A pool robot's front wheel is turned by a toothed track from a 35-groove drum on the rear wheel; the tyres' radii are 82 mm rear and 45 mm front. Design the front pulley, which runs under water and grit on two flanged bushes (14 mm outside, 6.5 mm deep, 1.5 mm flanges) between an axle collar and a washer 34.4 mm apart. Measured outward from the collar, the track lies from 5 to 25 mm and the tyre starts at 29 mm. The tyre's hub, bored 19.4 mm, seats at 30 mm and is held by three 2.9 × 9.5 mm tapping screws on a 22 mm radius, driven from the robot's side. The slack track is 938 mm long and 3 mm thick, at 12.03 mm pitch, with teeth 3 mm high and 6 mm wide at the root; it needs 0.9% stretch, shared equally by both drums' radii. Its peak pull is 75 N. We need 20,000 a year.

Matching the tyres' surface speeds asks for 35 × 45/82 = 19.2 grooves, so there are 19. Acetal slides well, takes up hardly any water and moulds the grooves to size.

The stretch comes from the drum: its radius is 1.3 mm over nominal. With the same on the rear drum, the track grows by 2π × 1.3 = 8.2 mm, or 0.9%. That makes the drum 72.4 mm across. The grooves are 4.4 mm deep, so the belt rests on the lands and each tooth keeps 1.4 mm below it. They widen toward the free end for the mould.

A 79.8 mm flange keeps the track off the robot's side; the tyre does so on the other. A central tube holds both bushes and passes through the hub's bore to centre it. Three deep wells bring the screw heads to within 2.5 mm of the hub's seat, so that short screws still bite 7 mm into it.

CAD program (CadQuery, mm):

```python
"""Front pulley. z points outward from the robot, and the axle collar's face is at z = 6."""

import math
import cadquery as cq

WALL, DRAFT, FINE = 2.5, 1.0, 0.6  # FINE: the draft of ribs, bosses and bores
SMALL = dict(clear=3.3)  # ISO 7049 tapping screws
REAR_Y = 165
REAR_R = 82
FRONT_Y, FRONT_R = -138, 45
BUSH_D = 14
BUSH_L = 8.5
HUB_D = 19
HUB_Z = (7.7, 38.5)
TRACK_STRETCH = 1.3
TRACK_T = 3
TRACK_TEETH = 78
TOOTH_H = 3
REAR_GROOVES, FRONT_GROOVES = 35, 19
FRONT_TYRE_Z = (35, 62)
HUB_SCREWS, HUB_SCREW_R, HUB_SEAT = 3, 22, 36


def track_layout():
    """Pitch radius of the front pulley."""
    span = math.hypot(REAR_Y - FRONT_Y, REAR_R - FRONT_R)
    pitch = 12
    for _ in range(30):
        rear, front = (n * pitch / 2 / math.pi for n in (REAR_GROOVES, FRONT_GROOVES))
        spread = math.asin((rear - front) / span)
        pitch = (2 * span * math.cos(spread) + math.pi * (rear + front) + 2 * spread * (rear - front)) / TRACK_TEETH
    return front


FRONT_PITCH_R = track_layout()


def groove_outline(pitch_r, grow=0.0):
    """The corners of a groove's section, with every side moved outward by grow."""
    r = pitch_r - TRACK_T / 2
    slope = (4.5 - 2.7) / (TOOTH_H + 2.1)
    side = grow * math.hypot(1, slope)
    x0, y0 = r - TOOTH_H - 0.1 - grow, 2.7 + side - slope * grow
    x1, y1 = r + 2 + grow, 4.5 + side + slope * grow
    return [(x0, -y0), (x1, -y1), (x1, y1), (x0, y0)]


def drum_groove(pitch_r, root, end):
    """A groove for the track's teeth, which widens from a drum's root to its free end."""
    grow = (end - root) * math.tan(math.radians(FINE))
    return (
        cq.Workplane("XY", origin=(0, 0, root))
        .polyline(groove_outline(pitch_r)).close()
        .workplane(offset=end - root)
        .polyline(groove_outline(pitch_r, grow)).close()
        .loft(ruled=True)
    )


def hub_bore():
    r, (z0, z1) = BUSH_D / 2, HUB_Z
    profile = [(0, z0), (r + 0.4, z0), (r, z0 + 0.4), (r, z0 + BUSH_L - 2), (r - 0.15, (z0 + z1) / 2), (r, z1 - BUSH_L + 2), (r, z1 - 0.4), (r + 0.4, z1), (0, z1)]
    return cq.Workplane("XZ").polyline(profile).close().revolve(360, (0, 0, 0), (0, 1, 0))


def make_front_pulley():
    base, top = HUB_Z[0], FRONT_TYRE_Z[0] - 1
    floor = base + WALL
    inside = FRONT_PITCH_R - TRACK_T / 2 - TOOTH_H - 2.2
    base_plane = cq.Workplane("XY", origin=(0, 0, base))
    floor_plane = cq.Workplane("XY", origin=(0, 0, floor))

    pulley = (
        base_plane.circle(FRONT_PITCH_R + 3.5).extrude(WALL)
        .copyWorkplane(floor_plane)
        .circle(FRONT_PITCH_R + TRACK_STRETCH - TRACK_T / 2).extrude(top - floor, taper=FINE)
        .copyWorkplane(floor_plane)
        .circle(inside - 0.15).cutBlind(top - floor, taper=-FINE)
        # the tube that takes the two bushes
        .copyWorkplane(base_plane)
        .circle((HUB_D + 0.6) / 2).extrude(HUB_Z[1] - base, taper=FINE)
        # wells for the hub's screws
        .copyWorkplane(floor_plane)
        .polarArray(HUB_SCREW_R, 0, 360, HUB_SCREWS)
        .circle(11.4 / 2).extrude(HUB_SEAT - floor, taper=DRAFT)
        .copyWorkplane(base_plane)
        .polarArray(HUB_SCREW_R, 0, 360, HUB_SCREWS)
        .circle(7.4 / 2).cutBlind(HUB_SEAT - WALL - base, taper=DRAFT)
        .copyWorkplane(base_plane)
        .polarArray(HUB_SCREW_R, 0, 360, HUB_SCREWS)
        .circle(SMALL["clear"] / 2).cutBlind(HUB_SEAT - base)
        .cut(hub_bore())
    )

    groove = drum_groove(FRONT_PITCH_R, floor, top)
    for k in range(FRONT_GROOVES):
        pulley = pulley.cut(groove.rotate((0, 0, 0), (0, 0, 1), k * 360 / FRONT_GROOVES))
    return pulley


result = make_front_pulley()
```
